Red head of an emergency stop, at least 35 mm across, 100,000 a year, IP54. Heights are above the panel: it slides 6.3 mm and turns 45 degrees clockwise on a housing with a 30 mm cup (bore 25.8 mm, rim at 14 mm, two pairs of lugs inside from radius 10.9 mm) and a sleeve of 10.3 mm bore, which widens evenly to 10.7 mm at its top, 13.6 mm outside, from -9.6 to 15 mm. Below it is a plunger, top face at -9.6 mm, with two snap legs of 5.8 x 4.8 mm, barbs catching at 1 mm and tips at 2.7 mm, which must lag the head by 2.7 mm; a spring 4.2 mm in diameter and 19.3 mm long stands on the tips, one of 21 x 16.5 mm on the cup's floor at 3.8 mm, and a twist spring's upright 1.1 mm tang, at radius 7.9 mm, ends at 21.5 mm. A lip seal needs an 8 mm groove, 2 mm high, inside the sleeve, and the head survives 110 N any way and 2.2 N m.

The head is moulded in PC, 40 mm across, with 38 ribs for grip and three arrows that show the way to turn.

A long stem takes side loads. It runs 21.9 mm deep in the sleeve, so 110 N at the top, 9.2 mm above the sleeve, gives about 19 MPa beside the barbs' windows, its weakest section.

The stem ends at -6.9 mm and so meets the plunger after 2.7 mm. Windows 4.6 mm high let the barbs lag by as much.

Six inner ribs end at 20.3 mm. They seat the large spring and land on the cup's rim after 6.3 mm, at about 9 MPa under 110 N. Two arcs meet the lugs at both ends of the turn.

The twist spring's tang would tilt off a flat wall. It stands in a keyhole pocket whose 0.8 mm neck is narrower than the wire. One wall is 1 mm longer and catches the tang at assembly.

Two slides under the skirt form the windows and the seal groove.

The model, in CadQuery:

```python
"""Mushroom."""

from math import cos, radians, sin, tan
import cadquery as cq

DRAFT, SHOW_DRAFT = 0.5, 1  # moulded walls; the skirt, outside and inside
PLAY = 0.15  # a side, between mouldings that slide
SNAP = 0.2  # end play of a snap, so that it always falls in
FLANGE_D = 30
SLEEVE_D = 13.6
STEM_D, SEAT_D, SEAT_Z, HUB_Z = 10.2, 8, 0.6, 2.6  # groove for the stem seal
TIP_L = 5.8
TIP_W = 4.8
TIP_H = 1.7
CUP_BORE, CUP_Z = 25.8, 14
ARC = 80
ARC_AT = 50
LUG_R = 10.9
HEAD_D, HEAD_Z, HEAD_EDGE, DOME_Z, DOME_R = 39.2, 19, 2.4, 24.2, 90
HEAD_WALL = 2.2
SKIRT_D, SKIRT_Z = 33, 11.2
GRIPS, GRIP_R, GRIP_D, GRIP_H = 38, 20, 2.3, 1.1
ARROW_R, ARROW_W, ARROW_HEAD, ARROW_ARC, ARROW_TIP, ARROW_DEPTH = 12.6, 2.5, 4.2, 76, 20, 0.4
HEAD_STROKE = 6.3
LOST = 2.7
GUIDE_D = 10
GUIDE_Z = -9.6
STOP_CATCH_Z, SEAL_LIFT = 1, 6.8  # the stop's stem seal lies above the barbs' windows
TWIST_WIRE, TWIST_R, TWIST_TURNS, TWIST_PITCH, TWIST_BEND = 1.1, 7.8, 5, 2.5, 1.5
TWIST_SEAT = 0.3
ARBOR_Z = 15  # upper end of the long sleeve, above the twist spring's last turn
POCKET_R, POCKET_ARC, POCKET_NECK, POCKET_STEP, POCKET_LEAD = 9.4, 32, 0.8, 1, 0.4  # the block in the mushroom that holds the upper tang
TWIST_Z = TWIST_SEAT + TWIST_BEND
PADDLE_Z = TWIST_Z + TWIST_TURNS * TWIST_PITCH + TWIST_BEND
SPRINGS = {
    "Trigger spring": (0.6, 4.2, 20, 25.6, DOME_Z - HEAD_WALL - STOP_CATCH_Z - TIP_H),
}


def lean(height, angle=DRAFT):
    return abs(height) * tan(radians(angle))


def polar(r, angle):
    return r * cos(radians(angle)), r * sin(radians(angle))


def turn(part, angle):
    return part.rotate((0, 0, 0), (0, 0, 1), angle)


def drafted_rectangle(x0, x1, y0, y1, start, end, angle=DRAFT):
    """The rectangle extruded from start to end, narrowing by the draft."""
    slope = lean(end - start, angle)
    low, high = (0, slope) if end > start else (slope, 0)
    length, width, inset = x1 - x0 - 2 * low, y1 - y0 - 2 * low, high - low
    return cq.Workplane("XZ", origin=((x0 + x1) / 2, (y0 + y1) / 2, min(start, end))).wedge(
        length, abs(end - start), width, inset, inset, length - inset, width - inset, centered=(True, False, True)
    )


def drafted_disc(d, start, end, angle=DRAFT, x=0, y=0):
    """The disc extruded from start to end, narrowing by the draft."""
    return cq.Workplane(
        obj=cq.Solid.makeCone(
            d / 2,
            d / 2 - lean(end - start, angle),
            abs(end - start),
            cq.Vector(x, y, start),
            cq.Vector(0, 0, 1 if end > start else -1),
        )
    )


def drafted_sector(inner, outer, first, last, start, end, angle=DRAFT):
    """The sector of a ring extruded from start to end, narrowing by the draft."""
    ring = drafted_disc(2 * outer, start, end, angle).cut(drafted_disc(2 * inner, start, end, -angle))
    # a triangle that slides along its bisector leans both its sides
    dx, dy = polar(lean(end - start, angle) / sin(radians((last - first) / 2)), (first + last) / 2)
    corners = [cq.Vector(x, y, start) for x, y in ((0, 0), polar(2 * outer, first), polar(2 * outer, last))]
    triangle = cq.Wire.makePolygon(corners, close=True)
    return ring.intersect(cq.Workplane(obj=cq.Solid.extrudeLinear(triangle, [], cq.Vector(dx, dy, end - start))))


def turned(*points):
    """A profile of (r, z) revolved about z."""
    return cq.Workplane("XZ").polyline(points).close().revolve(360, (0, 0, 0), (0, 1, 0))


def dome(lower=0):
    """All that lies under the mushroom's top face, or under one so much lower."""
    return cq.Workplane("XY", origin=(0, 0, DOME_Z - DOME_R)).sphere(DOME_R - lower)


def tang_pocket(roof):
    """A keyhole, its neck narrower than the wire, keeps the twist spring's upper tang upright. Its anticlockwise wall,
    the paddle, is the longer one and catches the tang at assembly"""
    width, face, mouth = TWIST_WIRE + 0.2, TWIST_WIRE / 2 - TWIST_BEND, PADDLE_Z + POCKET_STEP
    y = face - width / 2
    block = (SLEEVE_D / 2 + 0.3, POCKET_R, -POCKET_ARC, POCKET_ARC)
    lead_in = cq.Solid.makeCone(width / 2 + POCKET_LEAD, width / 2, 2 * POCKET_LEAD, cq.Vector(TWIST_R, y, mouth))
    keyhole = (
        drafted_sector(*block, roof, mouth)
        .cut(drafted_disc(width, roof, mouth, -DRAFT, TWIST_R, y))
        .cut(drafted_rectangle(0, TWIST_R, y - POCKET_NECK / 2, y + POCKET_NECK / 2, roof, mouth, -DRAFT))
        .cut(cq.Workplane(obj=lead_in))
    )
    paddle = drafted_sector(*block, roof, PADDLE_Z).cut(
        drafted_rectangle(0, HEAD_D, -HEAD_D, face, roof, PADDLE_Z, -DRAFT)
    )
    return keyhole.union(paddle)


r, skirt, rib_z = HEAD_D / 2, SKIRT_D / 2, CUP_Z + HEAD_STROKE
end, roof = GUIDE_Z + LOST, DOME_Z - HEAD_WALL
inner, outer = ARROW_R - ARROW_W / 2, ARROW_R + ARROW_W / 2

# all that is inside
core = drafted_disc(FLANGE_D + 0.2, DOME_Z, SKIRT_Z, -SHOW_DRAFT).intersect(dome(HEAD_WALL))
rib = drafted_rectangle(STEM_D / 2 - 0.5, skirt, -0.6, 0.6, DOME_Z, rib_z)
for angle in range(0, 360, 60):
    core = core.cut(turn(rib, angle))
wall = drafted_sector(LUG_R, CUP_BORE / 2 - 0.2, ARC_AT, ARC_AT + ARC, SKIRT_Z, DOME_Z, -DRAFT)
core = (
    core.cut(wall)
    .cut(turn(wall, 180))
    .union(drafted_disc(SLEEVE_D + 1, rib_z, ARBOR_Z + HEAD_STROKE))  # the ribs step back over the sleeve
    .cut(tang_pocket(roof))
)

arrow = (
    cq.Workplane("XY")
    .moveTo(ARROW_R + ARROW_HEAD / 2, 0)
    .lineTo(*polar(ARROW_R, -ARROW_TIP))
    .lineTo(ARROW_R - ARROW_HEAD / 2, 0)
    .lineTo(inner, 0)
    .threePointArc(polar(inner, ARROW_ARC / 2), polar(inner, ARROW_ARC))
    .lineTo(*polar(outer, ARROW_ARC))
    .threePointArc(polar(outer, ARROW_ARC / 2), (outer, 0))
    .close()
    .extrude(DOME_Z)
    .cut(dome(ARROW_DEPTH))
)

grip = (
    cq.Workplane("XY")
    .circle(GRIP_D / 2)
    .extrude(GRIP_H + GRIP_D / 2)
    .edges(">Z")
    .fillet(GRIP_D / 2 - 0.1)
    .rotate((0, 0, 0), (0, 0, 1), 180)
    .val()
)
grips = (
    cq.Workplane("XY", origin=(0, 0, HEAD_Z))
    .polarArray(GRIP_R - GRIP_D / 2, 0, 360, GRIPS)
    .eachpoint(lambda loc: grip.moved(loc), True)
)

mushroom = (
    turned(
        (0, SKIRT_Z),
        (skirt, SKIRT_Z),
        (skirt + lean(HEAD_Z - SKIRT_Z, SHOW_DRAFT), HEAD_Z),
        (r, HEAD_Z),
        (r - 0.2, DOME_Z + 1),
        (0, DOME_Z + 1),
    )
    .intersect(dome())
    .edges()
    .filter(lambda e: e.IsClosed() and e.Center().z > HEAD_Z + 1)
    .fillet(HEAD_EDGE)
    .union(grips)
    .cut(core)
)
for angle in (0, 120, 240):
    mushroom = mushroom.cut(turn(arrow, angle))

# the greased stem, rooted in the head
mushroom = mushroom.union(drafted_disc(GUIDE_D, end, roof + 1, -DRAFT))
mushroom = mushroom.cut(drafted_disc(SPRINGS["Trigger spring"][1] + 0.2, roof, end, -DRAFT))

# flat-sided socket for the snap legs, and the windows for their barbs
window_top = STOP_CATCH_Z + TIP_H + LOST + SNAP
socket = drafted_rectangle(
    -TIP_L / 2 - PLAY, TIP_L / 2 + PLAY, -TIP_W / 2 - PLAY, TIP_W / 2 + PLAY, end, window_top
)
window = cq.Workplane("XY", origin=(TIP_L / 2 - 0.2, 0, STOP_CATCH_Z)).box(
    HEAD_D, TIP_W + 2 * PLAY, window_top - STOP_CATCH_Z, centered=(False, True, False)
)
mushroom = mushroom.cut(socket).cut(window).cut(turn(window, 180))

groove = turned((SEAT_D / 2, SEAT_Z), (GUIDE_D, SEAT_Z), (GUIDE_D, HUB_Z), (SEAT_D / 2, HUB_Z))
mushroom = mushroom.cut(groove.translate((0, 0, SEAL_LIFT)))

result = mushroom
```
